An electrician sets a transformer's voltage by bolting a cable to one of several connection points on the coil's face. This part is one such point.

Distances are from the coil's face:
- The part is joined to a bared aluminium strip, 11.5 mm high, that runs sideways along the face.
- An insulating board, 12 mm thick, stands with its back 8 mm off the face. The part passes through a slot 30 mm wide and 5 mm high.
- The cable has a tinned copper lug, 16 mm wide, with an M8 bolt standing upright. Washers are up to 24 mm across.
- Points are 36 mm apart in height.

It carries up to 87 A continuously: each coil takes 37,500 VA, and the lowest voltage setting is 432 V. Tightening takes 14 N m, and neither this nor a pull on the cable may tear the joint at the strip. The coil runs at up to 190 °C. There are 21 in each transformer and 2,000 transformers a year, so 42,000.

At 42,000 a year a small compound die pays, so the part is a flat blank, 4 mm thick. Aluminium 6101 conducts well and welds to the aluminium strip. Tin on the exposed end suits the copper lug.

The shape is a T. Its foot, 40 mm wide and 8 mm deep, is fillet-welded along the strip and fills the space behind the board. It reaches 5 mm past the slot on each side, so a pull on the cable draws its shoulders against the board. Spanner torque also goes into the board, not into the weld alone.

The flag is 24 mm wide and passes the slot with room for bedding. Its 9 mm bolt hole lies 36 mm from the coil, which leaves 4 mm between a 24 mm washer and the board. Beside the hole, 15 x 4 mm remains: 87 / 60 = 1.45 A/mm². The tip is a half circle round the hole.

CAD program (build123d, mm):

```python
"""Tap tab. A flag for the jumper's M8 lug, on a foot that is fillet-welded to the bared strip. The foot's shoulders bear on the back of the tap board; the origin is the middle of its root."""

from build123d import *

CLEAR = {6: 6.6, 8: 9, 10: 11, 12: 13.5}  # ISO 273, medium
TAP_W, TAP_T, TAP_CORNER = 24, 4, 2  # a tap's tab
TAP_FOOT_W, TAP_FOOT_D = 40, 8  # its foot, which lies between the turn and the tap board
TAP_REACH = 36  # from the coil's face to its bolt

with BuildPart() as tab:
    with BuildSketch() as outline:
        Rectangle(TAP_FOOT_W, TAP_FOOT_D, align=(Align.CENTER, Align.MAX))
        Rectangle(TAP_W, TAP_REACH, align=(Align.CENTER, Align.MAX))
        fillet(outline.vertices().sort_by(Axis.Y)[2:], TAP_CORNER)
        with Locations((0, -TAP_REACH)):
            Circle(TAP_W / 2)
            Circle(CLEAR[8] / 2, mode=Mode.SUBTRACT)
    extrude(amount=TAP_T / 2, both=True)

result = tab.part
```
